This is the disc that pushes solder wire through a robot's soldering head. All dimensions are from the wheel's axis.

The wire is soft, flux-cored and 0.8 mm thick, with its centre line 9.9 mm away. A roller behind it presses it on with 22 N, at most 28 N. The disc has to push with 15 N without slipping, forward and back; a jam can put the motor's full 0.6 N m on it.

It is clamped between two brass cheeks of 17 mm diameter. They locate it on a 3.96 mm spigot and hold it with two M2 screws, 5.3 mm either side of the centre. Flux residue and constant rubbing are normal. We need 60 a year, and it should be replaceable without changing the cheeks.

A smooth rim would give about 0.2 × 22 = 4.4 N, so the disc must bite. Twenty teeth stand on a 19 mm circle, 3 mm apart. Each ends in a land only 0.2 mm wide, which should sink about 0.1 mm into the wire; the grip is to be tested.

The teeth are 1.2 mm deep and stand 1 mm proud of the cheeks, so the brass never touches the wire. They are symmetrical, because the wire also runs back. In a jam, 0.6 N m is 63 N at one tooth, or about 70 MPa at its 1.8 mm root.

The part is flat, 2 mm thick, so a laser cuts teeth, bore and screw holes from sheet in one go. Stainless 420 can then be hardened against wear, and resists flux. The 4.2 mm bore and 2.4 mm holes leave play for the laser's tolerance.

CAD program (build123d, mm):

```python
"""Drive blade. Its teeth should bite about 0.1 into the wire, and have to push it with 15 N; the grip is to be tested."""

import math
from build123d import *

CLEAR = {2: 2.4, 2.5: 2.9, 3: 3.4, 4: 4.5, 5: 5.5, 6: 6.6}
ROLLER_D = 19
WHEEL_D = 17
WHEEL_SPIGOT_D = 4
WHEEL_SCREWS = [(0, -5.3), (0, 5.3)]
BLADE_T, BLADE_TEETH, BLADE_LAND, BLADE_GULLET = 2, 20, 0.2, 0.8
DOWN = (Align.CENTER, Align.CENTER, Align.MAX)
SIDES = {"+X": (0, 90, 0), "-X": (0, -90, 0), "+Y": (-90, 0, 0), "-Y": (90, 0, 0), "+Z": (0, 0, 0), "-Z": (180, 0, 0)}


def on(side, level, points):
    """Places on the face that looks toward side; a point gives the other two coordinates, in the order x, y, z."""
    axis = "XYZ".index(side[1])
    return [Location((*p[:axis], level, *p[axis:]), SIDES[side]) for p in points]


def outline(points):
    """A polygon where its corners lie, whichever way round they are listed."""
    area = sum(a[0] * b[1] - b[0] * a[1] for a, b in zip(points, [*points[1:], points[0]]))
    return list(points if area > 0 else points[::-1])


def drilled(places, d, depth):
    with Locations(*places):
        Cylinder(d / 2, depth, align=DOWN, mode=Mode.SUBTRACT)


def polar(radius, degrees):
    """x and y of a point at this radius, so many degrees from the y axis."""
    return radius * math.sin(math.radians(degrees)), radius * math.cos(math.radians(degrees))


land, gullet, step = math.degrees(BLADE_LAND / ROLLER_D), math.degrees(BLADE_GULLET / WHEEL_D), 360 / BLADE_TEETH
tooth = [(ROLLER_D / 2, -land), (ROLLER_D / 2, land), (WHEEL_D / 2 - 0.2, step / 2 - gullet), (WHEEL_D / 2 - 0.2, step / 2 + gullet)]
with BuildPart() as blade:
    with BuildSketch(Plane.XY.offset(-BLADE_T / 2)):
        Polygon(*outline([polar(r, k * step + a) for k in range(BLADE_TEETH) for r, a in tooth]), align=None)
    extrude(amount=BLADE_T)
    drilled(on("+Z", BLADE_T / 2, [(0, 0)]), WHEEL_SPIGOT_D + 0.2, BLADE_T)
    drilled(on("+Z", BLADE_T / 2, WHEEL_SCREWS), CLEAR[2], BLADE_T)

result = blade.part
```
